One washer is wanted for five shaft ends on a floor-scrubbing robot, 750 a year. Each is held by an M8 × 25 cap screw, head 13 mm, in a thread at least 19 mm deep.

- Two drive wheels: the 25 mm axle ends 1 mm inside the hub's face. The hub has a keyway that reaches 15.8 mm from the centre. Side load 540 N.
- Two brush hubs: the 20 mm shaft ends 1 mm inside the hub's face. The space round it is 50 mm across.
- One squeegee pivot: the washer is tight on the end of a 25 mm pin and carries a plastic bush, bore 25.2 and flange 38, with 0.3 mm of end play. Load 100 N.
- All sit near the floor in water and detergent.

The widest opening to cover is the wheel's keyway, 15.8 mm from the centre. A 34 mm washer reaches 17, so it holds the hub and closes the keyway. It also laps the pivot's bush by 4.4 mm all round, and fits the 50 mm space at the brushes.

The screw sets the thickness. At the pivot nothing lies between washer and pin, so under 6 mm of washer a 25 mm screw could reach the bottom of a 19 mm thread before it clamps. At 8 mm it goes in 17 mm there and 16 at the hubs, where it first crosses the 1 mm gap. That gap makes the washer pull on the hub, not on the shaft.

It is turned from 303 stainless bar, which cuts freely and needs no coating, and faced on both sides. The hole is 9 mm and the outer edges are broken by 0.4.

CAD program (FreeCAD, mm):

```python
"""End washer."""

import FreeCAD as App
import Part
from FreeCAD import Vector

CLEAR = {3: 3.4, 4: 4.5, 5: 5.5, 6: 6.6, 8: 9}
WASHER_D = 34
WASHER_T = 8
CHAMFER = 0.4

washer = Part.makeCylinder(WASHER_D / 2, WASHER_T)
rims = [e for e in washer.Edges if isinstance(e.Curve, Part.Circle)]
washer = washer.makeChamfer(CHAMFER, rims)
washer = washer.cut(Part.makeCylinder(CLEAR[8] / 2, WASHER_T))

result = washer
Part.show(result)
```
